Two of these wheels drive a floor toy of up to 450 g, so 200,000 a year. Each sits at the end of a 2 mm steel axle and carries a soft tyre. Distances along the axle are from the wheel's middle plane.
- Tyre: 5 mm wide, bore 17.5 mm when free, meant to be stretched by about 3%. Inside it has a groove in the middle, 0.4 mm deep, 0.8 mm wide at its floor and 1.8 mm at its mouth.
- Axle: ends 2.5 mm outside, knurled over its last 5 mm except the outermost 0.5 mm.
- Bearing wall: its face is 3.3 mm inside. The wheel may touch it only near the axle.
- Side room: the wheel turns in a window 6.2 mm wide.
- Torque: at worst one wheel carries all the weight and grips with a friction of 0.8 at 11 mm radius, so 39 mN m.
- It scrubs sideways in turns and gets dropped.

The knurl has to bite without splitting the hub, and drops shouldn't crack the rim. PP is tough, cheap and easy to mould, so it suits 200,000 small wheels.

The rim is 18 mm across, which stretches the tyre by 2.9%. A ridge in the middle, 0.4 mm high, fits the tyre's groove and keeps it from walking off when the wheel scrubs sideways. The mould parts at that ridge, so it comes out freely.

The bore is 1.92 mm. At 39 mN m the knurl pulls with 39 N at 1 mm radius, spread over π × 2 × 4.5 = 28 mm²: 1.4 MPa.

Toward the bearing wall the hub stands 0.6 mm proud of the rim and stops 0.2 mm short of the wall. If the axle shifts, only this small face, 4.7 mm across, rubs. A 1.4 mm web and a 1.3 mm rim keep the sections even, so the wheel stays round.

CAD program (CadQuery, mm):

```python
"""Drive wheel."""

from math import radians, tan
import cadquery as cq

PLAY = 0.1
RIM_R = 9
WHEEL_W = 5
WHEEL_X = 11.7
BEARING_X = 7.4
BEARING_T = 2
WHEEL_HUB_R = 2.4
RIDGE = 0.4
PRESS_D = 1.92

WHEEL_HUB = WHEEL_X - BEARING_X - BEARING_T / 2 - 2 * PLAY
radius = RIM_R
width = WHEEL_W
hub_from = -WHEEL_HUB
hub_to = WHEEL_W / 2
bore_d = PRESS_D
ridge = RIDGE

half, hub, rim, slope = width / 2, WHEEL_HUB_R, radius - 1.3, 0.06
lower = [(hub - slope, hub_from), (hub, -0.7), (rim, -0.7), (rim + slope, -half), (radius - slope, -half)]
tread = [(radius, -0.9), (radius + ridge, -0.4), (radius + ridge, 0.4), (radius, 0.9)]
upper = [(radius - slope, half), (rim + slope, half), (rim, 0.7), (hub, 0.7), (hub - slope, hub_to)]

# A through hole with a lead-in at its lower end.
bore = [
    (bore_d / 2, hub_to),
    (bore_d / 2, hub_from + 0.35 / tan(radians(35))),
    (bore_d / 2 + 0.35, hub_from),
]

result = (
    cq.Workplane("XZ")
    .polyline(lower + tread + upper + bore)
    .close()
    .revolve(360, (0, 0, 0), (0, 1, 0))
)
```
